- Closes the back of a furnace cabinet above its electrics bay, and lets the cooling air out. It comes off whenever the heaters are changed.
- Datum, mm: x from the centreline, z from the bench.
- It bears on flanges that lie in one plane: at the sides, flat out to x ±207; at the top, flat up to z 552; at the bottom, flat from z 143 to 167.
- Holes in those flanges for 3.5 mm tapping screws: x ±197 at z 185, 355 and 525; x ±100 at z 541.
- Two screw heads, 6.6 across, stand on the bottom flange at x ±165, z 152.
- A hot ceramic flue tube, 19.8 across, passes through at x −35, z 390.
- A fume duct, up to 100 wide, is screwed on outside: 3.5 mm tapping screws at x −75 and +5, z 380 and 500.
- Air: up to 64 m³/h, rising from below.
- The heaters' mains terminals lie behind it. It has no earth lead: its own screws earth it, on bare seats.
- 400 a year.

All the bearing flanges share one plane, so the cover can stay flat: 1.5 mm DC01, laser-cut and powder coated, with no bends.

It measures 414 x 394 mm. Top and sides end where the neighbours' bends begin. The lower edge, at z 158, overlaps the bottom flange and stays 2.7 mm above the two screw heads.

Warm air collects high up, so the outlets sit there: three groups of five upright slots, 60 x 5 mm, centred at z 490 and clear of the duct. Their 44 cm² pass 64 m³/h at about 4 m/s.

The flue's hole is 26 mm, which leaves 3 mm all round the hot tube and lets the cover draw off over it. Eight 4 mm holes take the cover's own screws. The screw heads earth the cover, so the outer face is masked 8 mm across at each of these holes before it is coated. The duct's four are 2.8 mm, so its screws thread straight into the sheet.

The part in OpenSCAD (millimetres):

```openscad
// Rear cover.

$fn = 96;

T = 1.5;  // thickness
R = 1.5;  // inner bend radius
BEND = T + R;
CLEAR = 4;  // holes for tapping screws of 3.5
PILOT = 2.8;
HALF = 210;
TOP = 555;
DEPTH = 480;
WALL = 166;
SEAM_X = 197;  // line of the cabinet's screws
VENT_W = 5;
VENT_L = 40;
AXIS_Z = 345;
FLUE_AT = [-35, 45];
FLUE_D = 20;
DUCT_W = 60;
DUCT_Z = [360, 520];
COVER_SCREWS = [for (s = [-1, 1], p = [[SEAM_X, 185], [SEAM_X, 355], [SEAM_X, 525], [100, 541]]) [s * p[0], p[1]]];
DUCT_SCREWS = [for (s = [-1, 1], z = [DUCT_Z[0] + 20, DUCT_Z[1] - 20]) [FLUE_AT[0] + s * (DUCT_W / 2 + 10), z]];

module holes(places, d) {
    for (p = places)
        translate(p) circle(d = d);
}

// The upright plane at y, seen from the front.
module facing(y) {
    translate([0, y, 0]) rotate([90, 0, 0]) children();
}

module rounded_rectangle(w, h, r) {
    offset(r = r) square([w - 2 * r, h - 2 * r], center = true);
}

module upright_slot(length, width) {
    hull()
        for (s = [-1, 1])
            translate([0, s * (length - width) / 2]) circle(d = width);
}

module cover() {
    facing(DEPTH)
        linear_extrude(T)
            difference() {
                translate([0, (WALL - 8 + TOP - BEND) / 2])
                    rounded_rectangle(2 * (HALF - BEND), TOP - BEND - WALL + 8, 3);
                for (x = [-140, 70, 140], i = [-2:2])
                    translate([x + 12 * i, 490]) upright_slot(VENT_L + 20, VENT_W);
                translate([FLUE_AT[0], AXIS_Z + FLUE_AT[1]])
                    circle(r = FLUE_D / 2 + 3);
                holes(COVER_SCREWS, CLEAR);
                holes(DUCT_SCREWS, PILOT);
            }
}

cover();
```
